Please design the output member of a robot joint's planetary gearbox. It holds three planets and passes their torque to the driven arm.

Datum: the front face of the output bearing's inner ring, where the arm bolts on. Depths run back from it.

- Bearing inner ring: 50 mm bore, 13 mm wide, 64.4 mm outside. It must be clamped between your part and the arm.
- Planets: three on a 37.8 mm circle, front faces 17.5 mm deep, 10.8 mm wide, running on hardened 10 × 26 mm pins.
- Arm: six M5 screws on a 40 mm circle, and three 8 × 20 mm dowels on 30 mm that stand 6 mm proud. One dowel is at 0°, the first screw at 30°, the first planet at 60°.
- Behind the bearing, the ring gear leaves 62.4 mm.

Torque is 38 N·m held and 120 N·m peak, at up to 240 rpm, with 80 N·m of tilt from the arm. It runs in grease. We need 600 a year, and every gram is carried by a leg.

The pins decide the thickness. At 120 N·m each takes 120 / 3 / 0.0189 = 2.1 kN, overhung by about 6 mm, so I seat them 14.9 mm deep, which spreads the load to about 90 MPa at the mouth. 7075 aluminium bears that at about a third of steel's weight.

The body is a turned disc, 17.05 mm thick. A 50.01 mm spigot presses into the bearing, and a 55 mm flange behind it touches only the inner ring. The spigot's face stays 0.15 mm behind the datum, so the arm's screws squeeze the ring and not the carrier.

Pin and dowel holes are blind, and each pin is pressed down to its hole's floor, which sets its depth. The pin holes leave 1.1 mm to the spigot's edge, where the bearing ring backs them. The M5 threads run right through. Turning gives the spigot, flange and faces, and milling the holes.

The model, in FreeCAD:

```python
"""Planet carrier."""

import math
import FreeCAD as App
import Part
from FreeCAD import Vector

EDGE = 0.5


def polar(r, angle):
    return (r * math.cos(math.radians(angle)), r * math.sin(math.radians(angle)))


def bolt_circle(d, count, first=0):
    return [polar(d / 2, first + k * 360 / count) for k in range(count)]


OUTPUT_BORE = 50
OUTPUT_W = 13
NIP = 0.15
MODULE = 0.9
SUN_TEETH = 12
PLANET_TEETH = 30
GEAR_Z = (-28.3, -17.5)
PLANET_PINS = bolt_circle(MODULE * (SUN_TEETH + PLANET_TEETH), 3, 60)
PIN_D = 10
PIN_LENGTH = 26
PIN_SEAT = PIN_D - 0.02
OUTPUT_DOWELS, DOWEL_D, DOWEL_Z = bolt_circle(30, 3), 8, (-14, 6)
OUTPUT_HOLES = bolt_circle(40, 6, 30)
BOSS_D = 55
CARRIER_SECTION = [
    (0, -NIP),
    (0, GEAR_Z[1] + 0.3),
    (BOSS_D - 2 * EDGE, GEAR_Z[1] + 0.3),
    (BOSS_D, GEAR_Z[1] + 0.3 + EDGE),
    (BOSS_D, -OUTPUT_W - EDGE),
    (BOSS_D - 2 * EDGE, -OUTPUT_W),
    (OUTPUT_BORE + 0.01, -OUTPUT_W),
    (OUTPUT_BORE + 0.01, -NIP - EDGE),
    (OUTPUT_BORE + 0.01 - 2 * EDGE, -NIP),
]


def turned(*profile):
    """A section of (diameter, z), revolved about z."""
    points = [Vector(d / 2, 0, z) for d, z in profile]
    face = Part.Face(Part.makePolygon(points + points[:1]))
    return face.revolve(Vector(0, 0, 0), Vector(0, 0, 1), 360)


def holes(d, centres, start, end):
    bottom = min(start, end)
    return [Part.makeCylinder(d / 2, abs(end - start), Vector(x, y, bottom)) for x, y in centres]


carrier = turned(*CARRIER_SECTION)
carrier = carrier.cut(holes(5, OUTPUT_HOLES, 0, GEAR_Z[1]))
carrier = carrier.cut(holes(PIN_SEAT, PLANET_PINS, GEAR_Z[0] + PIN_LENGTH, GEAR_Z[1]))  # pins and dowels are pressed down to their holes' floors
carrier = carrier.cut(holes(DOWEL_D - 0.03, OUTPUT_DOWELS, *DOWEL_Z))

result = carrier
Part.show(result)
```
